A printed plastic ring of lights sits on the deck of a quadcopter, held at four lugs. Each lug is 2 mm thick with a 6.3 mm hole. An M3 button screw, head 5.7 mm across, passes down through it and a 3.2 mm hole in the deck into a post.

That screw also holds the cage together, so it must stay tight for years while the plastic creeps. Design the piece that goes between screw, lug and deck. It has to keep the lug down and roughly in place. Heights count from the deck's top face; the 12 mm screw can spare about 3 mm there. Motors shake everything. We need 1,200 a year, four per aircraft.

The screw's clamping force must reach the deck through metal, so this is a flanged bush in 6061-T6, turned and parted from bar, then anodised.

Its body is 6 mm across, which leaves 0.3 mm of play in the lug's hole for printing error, and stands 2 mm high, the lug's own thickness. The flange, 9 mm across and 1 mm thick, overlaps the hole's edge by 1.35 mm all round. It keeps the lug from lifting, but the body takes the preload.

The bore is 3.2 mm, the same clearance as in the deck. The whole bush is 3 mm high, within the screw's spare length. A 0.3 mm chamfer on the lower edge leads it into the lug. The lug may sit slightly loose if it prints thin, which does no harm to the cage. One that prints thick must be dressed, or it takes part of the preload.

The part in build123d (millimetres):

```python
"""Carrier bush."""

from build123d import *

M3_HOLE = 3.2
EDGE_BREAK = 0.3
LUG_T = 2
BUSH_D = 6
BUSH_FLANGE_D = 9
BUSH_FLANGE_T = 1


def turned(points):
    """A half section (radius, z) for revolving about Z."""
    with BuildSketch(Plane.XZ) as section:
        with BuildLine():
            Polyline(*points, close=True)
        make_face()
    return section.sketch


# Takes the preload of an inner post's screw past the plastic lug
bore, top, c = M3_HOLE / 2, LUG_T + BUSH_FLANGE_T, EDGE_BREAK
with BuildPart() as bush:
    revolve(turned([(bore, 0), (BUSH_D / 2 - c, 0), (BUSH_D / 2, c), (BUSH_D / 2, LUG_T), (BUSH_FLANGE_D / 2, LUG_T), (BUSH_FLANGE_D / 2, top), (bore, top)]), Axis.Z)

result = bush.part
```
